A spray bar on a desilting robot washes packed silt loose. Each of its six outlets needs a holder for a jet.

The bar is stainless tube, 32 mm outside with a 2.5 mm wall, drilled 12 mm at each outlet. The jet is a bought insert with a 1.5 mm orifice and a thread M6 × 6 long. It seals with the face of its hexagon, 10 mm across flats, and is replaced when worn.

The pump gives 20 l/min at up to 12 bar, shared by six jets. The bar leads the robot into silt and stones, so the holders get knocked. They must line up square to the tube without a jig for each one. Six per robot, 240 a year.

It is a turned part in stainless 304, bored right through, with one milled edge, which suits a bar-fed lathe with a driven tool at 240 a year. It can be welded to the stainless tube and won't rust when the jet is out.

An 11.8 mm spigot drops 3 mm into the 12 mm hole and centres the holder. The 19 mm body then rests on the tube and gives a round edge to weld. That thick body also takes the knocks.

A flat shoulder would touch the round tube only along the crest, leave a gap of 3.1 mm to weld at each side, and let the holder lean by more than 5°. So the body ends in a skirt, 2 mm thick, whose edge is milled to a hollow of 16 mm radius. It fits the tube all round and stands the holder square without a jig; the spigot's 0.1 mm of play at each side lets it shift round the tube by less than 0.5°. That adds a milling cut to the turning. A groove 1.6 mm wide between skirt and spigot lets a 2 mm ball-nosed cutter finish the edge and leave the spigot standing.

The tip narrows to 14 mm. Its flat face is still about 13 mm across inside the chamfer, wider than the hexagon's 11.5 mm corners, so the jet seats fully. The M6 thread is 8 mm deep for a 6 mm screw, so the face closes first.

Each jet gets 3.3 l/min. In the 5 mm bore that is 2.8 m/s, against 31 m/s in the orifice, so nearly all the pressure is spent where it cuts.

The model, in build123d:

```python
"""Nozzle."""

from build123d import *

BAR_D = 32
X, Z = Vector(1, 0, 0), Vector(0, 0, 1)
UP = (Align.CENTER, Align.CENTER, Align.MIN)


def aim(at, way, across=None):
    """A place whose z points along way."""
    return (Plane(at, x_dir=across, z_dir=way) if across is not None else Plane(at, z_dir=way)).location


def rod(at, way, d, length, mode=Mode.ADD):
    with Locations(aim(at, way)):
        Cylinder(d / 2, length, align=UP, mode=mode)


def drill(at, way, d, depth):
    rod(at, way, d, depth, Mode.SUBTRACT)


def spin(*points, place=Location(), mode=Mode.ADD):
    """A body of revolution about z through points (diameter, z)."""
    add(place * Solid.revolve(Face(Wire.make_polygon([(d / 2, 0, z) for d, z in points])), 360, Axis.Z), mode=mode)


def stepped(start, *steps, edge=1, mode=Mode.ADD):
    """A shaft or a bore along z from start, by steps (diameter, where it ends), with a lead-in at both ends."""
    points = [p for (d, end), begin in zip(steps, [start] + [s[1] for s in steps]) for p in ((d, begin), (d, end))]
    lead = 2 * edge * (1 if mode == Mode.SUBTRACT else -1)
    (d0, z0), (d1, z1) = points[0], points[-1]
    spin((0, z0), (d0 + lead, z0), (d0, z0 + edge), *points[1:-1], (d1, z1 - edge), (d1 + lead, z1), (0, z1), mode=mode)


with BuildPart() as nozzle:
    # the skirt's edge is milled to fit the tube, which lies along x; the groove inside it clears the cutter
    spin((15, 12), (19, 12), (19, BAR_D / 2 + 0.5), (15, BAR_D / 2 + 0.5))
    drill((-BAR_D / 2, 0, 0), X, BAR_D, BAR_D)
    stepped(BAR_D / 2 - 3, (11.8, BAR_D / 2 + 0.5), (19, 44), (14, 58), edge=0.5)
    drill((0, 0, 0), Z, 5, 60)
    drill((0, 0, 58), -Z, 6, 8)

result = nozzle.part
```
